A bent steel tube, 28 mm outside and 24 mm bore, serves as a hip rail on an open vehicle. Each of its legs is held to a sheet-metal seat box by two M6 bolts that pass right through the tube. Tightened on the bare tube, they would flatten it.

Design the piece that goes up inside the leg, carries the bolts' clamping force and closes the open end against rain and fingers. Measured from the tube's square-cut end, the bolts cross the axis at 25 and 175 mm. The leg is straight for at least 240 mm. Expect up to 9 kN of tension per bolt, and about 110 N m of bending in the leg at the upper bolt. The piece must slide in by hand after the tube is painted. Eight a year.

I use one solid bar for both bolts, as two loose spacers would have to be held in line inside the tube while the bolts go in. It is turned from aluminium: at 0.22 kg it weighs a third of a steel one, and a solid section has no trouble with 9 kN across it.

The shank is 23.6 mm in diameter, which leaves 0.2 mm a side in the 24 mm bore for sliding in by hand. It runs 190 mm up the leg, 15 mm past the upper bolt, so the tube is backed on both sides of that hole where the bending is greatest.

At the foot a 3 mm flange of the tube's own 28 mm diameter stops the core at the right depth and closes the end. Two 6.6 mm cross holes at 25 and 175 mm take the bolts. The 0.8 mm chamfers help it in.

The model, in FreeCAD:

```python
"""Hip rail core."""

import FreeCAD as App
import Part
from FreeCAD import Vector

HIP_D = 28
HIP_WALL = 2
HIP_PATH = [(985, 505), (985, 820), (1270, 1075), (1460, 850), (1460, 505)]
HIP_BOLT_ZS = (530, 680)
X = Vector(1, 0, 0)


def holes(shape, d, points, way, depth):
    return shape.cut([Part.makeCylinder(d / 2, depth, p, way) for p in points])


def spun(points):
    """A (radius, z) outline, revolved about z."""
    corners = [Vector(u, 0, v) for u, v in points]
    face = Part.Face(Part.makePolygon(corners + corners[:1]))
    return face.revolve(Vector(0, 0, 0), Vector(0, 0, 1), 360)


r, foot = HIP_D / 2 - HIP_WALL - 0.2, HIP_PATH[0][1]
top = HIP_BOLT_ZS[1] - foot + 15
lead = 0.8  # lead-in chamfer on each square outer corner

core = spun([
    (0, -3),
    (HIP_D / 2 - lead, -3),
    (HIP_D / 2, -3 + lead),
    (HIP_D / 2, -lead),
    (HIP_D / 2 - lead, 0),
    (r, 0),
    (r, top - lead),
    (r - lead, top),
    (0, top),
])
core = holes(core, 6.6, [Vector(-HIP_D / 2, 0, z - foot) for z in HIP_BOLT_ZS], X, HIP_D)

result = core
Part.show(result)
```
